- Closes the battery window in the rear plate of a robot's base and carries the backup battery, so that a cell can be changed without opening the wiring behind.
- Datum: middle of the window, x across, y up. The window is 56 × 37 mm in a 3 mm steel plate, with M3 threads at x = ±31.5, y = 0.
- On its inner side it carries a circuit board, 54 × 18 mm, with M3 holes 46 mm apart, and one AA-size cell, 14.3 × 50.3 mm, in a self-adhesive clip 16.7 mm high.
- Board and cell must pass through the window with the cover.
- Nearby: M4 screw heads, 7.6 mm across, at x = ±39, y = 11; air fittings below y = -22.
- Carries only these parts' weight. Dry indoor air.
- 600 a year.

A flat plate does this job, so I laser-cut it from 2 mm DC01 and zinc it. At 70 × 43 mm it laps the window by 7 mm at the sides and 3 mm above and below. It stays just inside the two M4 heads and clear of the fittings. Two 3.4 mm holes at x = ±31.5 take the cover's screws, midway between the window's edge and the cover's.

Board and cell lie one above the other on the inside. The board's middle is at y = -8.7, which leaves 0.8 mm to the window's lower edge and 1 mm at each end. The cell's clip goes above it and needs no hole.

Two 4.2 mm holes at x = ±23 take self-clinching M3 standoffs. They hold the board off the steel and leave no loose nuts. Two screws then free the whole battery unit.

The model, in CadQuery:

```python
"""Battery cover."""

import cadquery as cq

CLEAR = {3: 3.4, 4: 4.5, 5: 5.5, 8: 9}
SHEET = 2
CLINCH_D = 4.2  # hole for a self-clinching nut or standoff M3
DOOR = (70, 43)
DOOR_SCREWS = [(-31.5, 0), (31.5, 0)]
BATTERY_BOARD_Y = -8.7
BATTERY_BOARD_HOLES = [(-23, 0), (23, 0)]


def shifted(spots, x, y):
    return [(a + x, b + y) for a, b in spots]


cover = (
    cq.Workplane("XY")
    .box(*DOOR, SHEET, centered=(True, True, False))
    .edges("|Z")
    .fillet(4)
)
holes = (
    cq.Workplane("XY")
    .pushPoints(DOOR_SCREWS)
    .circle(CLEAR[3] / 2)
    .extrude(SHEET)
    .pushPoints(shifted(BATTERY_BOARD_HOLES, 0, BATTERY_BOARD_Y))
    .circle(CLINCH_D / 2)
    .extrude(SHEET)
)

result = cover.cut(holes)
```
